Under an outdoor lantern's core, this cover lets the lamp's light out, keeps water from the electronics and carries a removable shade. Take z = 0 where six lugs of the core meet it, at radius 33.2 and 45° and 110°, repeated every 120°, for 2.2 mm screws; a 58 x 1.5 mm O-ring seals against the core's rim, bore radius 29.15 and 1.15 mm higher, with a 57 mm circuit board inside it from z = 2.4 up, and a 47 mm lamp board, 1.6 mm thick, LEDs down, lies with its underside at z = -11.3, on screws at radius 15 (0° and 180°), with a cell pressing on its middle. The shade's ring, bore radius 39.5, has three 18° tabs reaching in to radius 38.2 that enter at 65° and lock at z = 0 after 25° of turn, repeated every 120°, while its soft dome, neck bore radius 35.4, seals upward at z = -1.8 with about 6 N; we build 200,000 a year.

The lamp shines through this part, so it is clear polycarbonate from a polished mould. A bowl with 1.6 mm walls holds the lamp board on two screw bosses and a centre post, which takes the cell's push. The floor lies 5.6 mm below the board.

The O-ring sits between a spigot of 29 mm radius and a low outer wall. The screws pass outside it, so their holes need no seal. Their 65° and 55° spacing lets the cover fit only in steps of 120°, which keeps the shade's position true to the body.

The flange is 1.8 mm thick and 39.3 mm in radius, which gives each tab 1.1 mm of hold. It has three entry notches, a stop at both ends of the turn and a 0.2 mm bump behind each locked tab. A broken rib of 35.3 mm radius stands inside the dome's neck, so that squeezing the dome cannot pull it out.

The model, in CadQuery:

```python
"""LED cover. Its z = 0 lies 4 mm above the brief's: the lugs meet it at z = -4 here."""

from math import cos, radians, sin, tan
import cadquery as cq

WALL, CLEAR_WALL = 1.8, 1.6  # thickness of the flange and of the bowl
DRAFT = tan(radians(1))
PILOT_D = 1.75
PILOT_L = 6
CLEAR_D = 2.5
BOSS_D = 4.6
GLAND_W = 1.95
BOARD_T = 1.6
CAGE_H = 60.5
DECK_Z = CAGE_H - WALL
CELL_L = 68
PAD_GAP = 1.4
CELL_TOP_Z = DECK_Z - CLEAR_WALL - PAD_GAP
LAMP_Z = CELL_TOP_Z - CELL_L - PAD_GAP
COVER_R, COVER_TOP_Z, BOWL_R, SPIGOT_R, LEAD_IN = 39.3, -4, 28.8, 29, 0.7
COVER_Z = COVER_TOP_Z - WALL
COVER_FLOOR_Z = LAMP_Z - BOARD_T - PILOT_L + 0.4
RING_H = 9
TABS, TAB_R, TAB_ARC, TAB_AT, TWIST, STOP_ARC, DETENT = 3, 38.2, 18, 90, 25, 8, 0.2  # bayonet
BACKING_R = 35.3


def polar(r, angle):
    return r * cos(radians(angle)), r * sin(radians(angle))


COVER_SCREW_R, COVER_SCREW_AT = 33.2, (45, 110)  # outside the O-ring, a pair astride each tab's path; uneven, so that the cover fits only in steps of 120°
COVER_SCREW_ANGLES = [a + 360 / TABS * k for k in range(TABS) for a in COVER_SCREW_AT]
COVER_SCREWS = [polar(COVER_SCREW_R, a) for a in COVER_SCREW_ANGLES]
LAMP_SCREWS = [polar(15, a) for a in (0, 180)]


def turned(*outline, arc=360, start=0):
    """An outline of (r, z) corners turned about Z; a third number rounds that corner."""
    corners = [corner[:2] for corner in outline]
    section = cq.Sketch().polygon([*corners, corners[0]])
    for r, z, radius in (corner for corner in outline if len(corner) == 3):
        section = section.reset().vertices(cq.selectors.NearestToPointSelector((r, z))).fillet(radius).reset()
    return (
        cq.Workplane("XZ")
        .placeSketch(section)
        .revolve(arc, (0, 0, 0), (0, 1, 0))
        .rotate((0, 0, 0), (0, 0, 1), start)
    )


def around(solid, start=0):
    """A copy of a solid for each tab, evenly spaced about Z."""
    return solid.newObject(
        [solid.val().moved(cq.Location((0, 0, 0), (0, 0, 1), start + 360 / TABS * k)) for k in range(TABS)]
    )


def drafted(d, tip, root):
    """A boss or core pin of diameter d at its tip, which grows toward its root."""
    return turned((0, tip), (d / 2, tip), (d / 2 + abs(root - tip) * DRAFT, root), (0, root))


def boss(tip, root, depth=PILOT_L):
    """A screw boss with its pilot hole, as (solid, hole)."""
    end = tip + (depth if root > tip else -depth)
    return drafted(BOSS_D, tip, root), turned((0, tip), (PILOT_D / 2, tip), (PILOT_D / 2 - 0.6 * DRAFT * depth, end), (0, end))


floor, top, notch, lip = COVER_FLOOR_Z, COVER_TOP_Z, TAB_AT - TWIST - TAB_ARC / 2, SPIGOT_R + GLAND_W
cover = turned((0, floor - CLEAR_WALL), (BOWL_R, floor - CLEAR_WALL, 2.6), (BOWL_R + 0.6, COVER_Z, 0.5), (COVER_R - LEAD_IN, COVER_Z), (COVER_R, COVER_Z + LEAD_IN),
               (COVER_R - 0.05, top), (SPIGOT_R, top), (SPIGOT_R, top + 1.6), (SPIGOT_R - 0.4, top + 2.1), (SPIGOT_R - 1.2, top + 2.1),
               (BOWL_R - CLEAR_WALL, floor, 1), (0, floor))

for start, end in zip(COVER_SCREW_AT, COVER_SCREW_ANGLES[1:]):
    # between the screws: the O-ring's outer wall, and the rib that backs the dome's neck
    wall = turned((lip, top), (lip + 1.2, top), (lip + 1.15, top + 1), (lip + 0.05, top + 1), arc=end - start - 10, start=5)
    rib = turned((BACKING_R - 1.4, COVER_Z), (BACKING_R, COVER_Z), (BACKING_R - 0.05, -RING_H + 0.5), (BACKING_R - LEAD_IN, -RING_H - 1),
                 (BACKING_R - 1.3, -RING_H - 1), arc=end - start - 10, start=5)
    cover = cover.union(around(wall, start)).union(around(rib, start))

# bayonet: a notch for each tab, and a stop at both ends of its turn
cover = cover.cut(around(turned((TAB_R - 0.2, COVER_Z), (COVER_R + 1, COVER_Z), (COVER_R + 1, 0), (TAB_R - 0.2, 0), arc=TAB_ARC + 2, start=notch - 0.5)))
for start in (notch - 0.5 - STOP_ARC, TAB_AT + TAB_ARC / 2):
    stop = turned((TAB_R - 0.1, top), (COVER_R - 0.05, top), (COVER_R - 0.1, top + 2), (TAB_R - 0.05, top + 2), arc=STOP_ARC, start=start)
    cover = cover.union(around(stop))

# each tab clicks over a bump, against the dome's lip
bump = cq.Workplane("YZ", origin=(TAB_R + 0.4, 0, top + DETENT - 0.7)).circle(0.7).extrude(1.1 / 2, both=True)
cover = cover.union(around(bump, TAB_AT - TAB_ARC / 2))

post, pilot = boss(LAMP_Z - BOARD_T, floor)
for x, y in LAMP_SCREWS:
    cover = cover.union(post.translate((x, y, 0))).cut(pilot.translate((x, y, 0)))
cover = cover.union(drafted(2.6, LAMP_Z - BOARD_T, floor))  # props the board under the cell
cover = cover.cut(cq.Workplane("XY").pushPoints(COVER_SCREWS).circle(CLEAR_D / 2).extrude(COVER_Z))

result = cover
```
